Eight M5 screws hold a robot's cast aluminium wrist head on its gearbox. The joint carries torque by friction alone, so the screws must stay tight, and their heads would sink into the aluminium. A part is needed under them.

- Screws: on a 32 mm circle, 45° apart, heads 8.5 mm across, each tightened to about 7 kN.
- The head has 5.5 mm holes and a round flat seat, 41.6 mm across.
- Peak torque of the joint: 82 N m, reversing.
- The part goes in through a 42 mm bore, in line with the seat.
- Dry, closed space.
- One in each of 300 robots a year.

Friction has to carry 82 / 0.016 = 5.1 kN. At a coefficient of 0.15 that takes 34 kN of clamping, or 4.3 kN a screw, so 7 kN leaves a margin that must not be lost to settling.

A bare head bears on 33 mm² of aluminium: 7,000 / 33 = 212 MPa, about where a cast alloy yields. One steel ring under all eight gives each screw a share of 89 mm², or 78 MPa on average. Eight loose washers could not be that large within the seat, and would be awkward to place down a bore.

The ring is 41 mm outside, which passes the 42 mm bore, and 23 mm inside. That leaves 0.25 mm beyond the heads at both edges. It is 2 mm thick with 5.3 mm holes. I cut it from S235 by laser, and tumble it so that no burr props it off its seat.

The part in CadQuery (millimetres):

```python
"""Clamp ring."""

import cadquery as cq

CLEARANCE = {3: 3.4, 4: 4.5, 5: 5.5, 6: 6.6, 8: 9, 10: 11, 12: 13.5, 16: 17.5}

HEAD_SCREWS = (8, 32, 5)  # count, across, d
HEAD_RING = (23, 41, 2)  # spreads the J5 screws' load on the aluminium

count, across, d = HEAD_SCREWS
bore, outside, thick = HEAD_RING
ring = (
    cq.Workplane("XY")
    .circle(outside / 2)
    .circle(bore / 2)
    .polarArray(across / 2, 0, 360, count)
    .circle((CLEARANCE[d] - 0.2) / 2)
    .extrude(thick)
)

result = ring
```
